Tape winds on to a take-up reel whose moulded hub is still open at the top, and this part closes it and guides the tape's upper edge at up to 2,600 rev/min. From the reel's axis and the hub's top face: the hub is 44 mm in diameter, with a C-shaped pocket of 19.8 mm outer radius round a 13.6 mm wide web; in that web a slot 9.2 mm wide runs in from one side and ends, rounded, 4.2 mm past the axis. A leader block 8 mm wide enters along this slot from outside the reel and stands up through this part. Neighbours leave a radius of 49 mm and a height of 4.5 mm; 20,000 are needed a year, to be joined permanently to a hub of PBT-GF30.

The same PBT-GF30 as the hub lets the two be welded, and moulding gives the outline in one shot.

The disc is 96 mm across, 1 mm inside the free radius, and 2 mm thick. A gate cuts through it for the leader block: about 21 mm wide at the rim, narrowing to the hub's 9.2 mm, so a block that arrives a little off centre is led in.

Underneath, a C-shaped collar 2 mm deep fits the hub's pocket with 0.1 mm of play. It locates the disc and keeps gate and slot in line during welding. It is hollow, with a 1.2 mm wall, to avoid a thick lump that would sink.

The gate puts the disc out of balance. Two 14 mm holes at a radius of 35 mm, 145° either side of it, give back about half of that.

CAD program (FreeCAD, mm):

```python
"""Reel flange."""

import FreeCAD as App
import Part
from FreeCAD import Vector
from math import atan2, cos, degrees, radians, sin, sqrt, tan

WALL = 2.2


def polar(r, angle, about=(0, 0)):
    return about[0] + r * cos(radians(angle)), about[1] + r * sin(radians(angle))


REEL_D = 96
HUB_D = 44
LEADER_W = 8

FLANGE, GATE, GATE_END = 2, LEADER_W + 1.2, LEADER_W / 2 + 0.2
BALANCE_HOLE, BALANCE_HOLES = 14, [polar(35, s * 145) for s in (-1, 1)]  # in both flanges, against the gate


def gate():
    """The leader block's way into the reel, along x: a funnel in the flanges, and a slot in the hub, on whose end the block's nose seats."""
    mouth = (REEL_D / 2 + 2, 11)
    bends = [(HUB_D / 2 + 0.6, GATE / 2 + 1.1, 1), (HUB_D / 2 - 1.4, GATE / 2, 1.5), (-GATE_END, GATE / 2, GATE / 2 - 0.2)]
    half = [mouth, *[(x, y) for x, y, r in bends]]
    outline = [Vector(x, y, 0) for x, y in [*half, *[(x, -y) for x, y in half[::-1]], mouth]]
    body = Part.Face(Part.makePolygon(outline)).extrude(Vector(0, 0, FLANGE))
    for x, y, r in bends:
        # the two upright edges at this bend
        corners = [
            e for e in body.Edges
            if abs(e.CenterOfMass.x - x) < 0.1 and abs(e.CenterOfMass.z - FLANGE / 2) < FLANGE / 4
        ]
        body = body.makeFillet(r, corners)
    return body


def hub_room(inset=0.0, z=0.0):
    """The hub's round inside, less the walled slot of the gate, with rounded corners at the slot's mouth."""
    r = HUB_D / 2 - WALL - inset
    h = GATE / 2 + WALL + inset
    bend = 2.5 - inset
    x, y = sqrt((r - bend) ** 2 - (h + bend) ** 2), h + bend  # centre of the upper corner's rounding
    angle = degrees(atan2(y, x))
    middle = polar(bend, (angle - 90) / 2, (x, y))
    upper, lower = Vector(*polar(r, angle), z), Vector(*polar(r, -angle), z)
    curves = [
        Part.LineSegment(Vector(0, h, z), Vector(x, h, z)),
        Part.Arc(Vector(x, h, z), Vector(middle[0], middle[1], z), upper),
        Part.Arc(upper, Vector(-r, 0, z), lower),
        Part.Arc(lower, Vector(middle[0], -middle[1], z), Vector(x, -h, z)),
        Part.LineSegment(Vector(x, -h, z), Vector(0, -h, z)),
        Part.Arc(Vector(0, -h, z), Vector(-h, 0, z), Vector(0, h, z)),
    ]
    return Part.Wire([c.toShape() for c in curves])


flange = Part.makeCylinder(REEL_D / 2, FLANGE).cut(gate())
for x, y in BALANCE_HOLES:
    flange = flange.cut(Part.makeCylinder(BALANCE_HOLE / 2, FLANGE, Vector(x, y, 0)))

# the rim's outside narrows by 2 degrees away from the flange
rim = Part.makeLoft([hub_room(0.1), hub_room(0.1 + 2 * tan(radians(2)), -2)], True, True)
rim = rim.cut(Part.Face(hub_room(1.3)).extrude(Vector(0, 0, -2)))

result = flange.fuse(rim).removeSplitter()
Part.show(result)
```
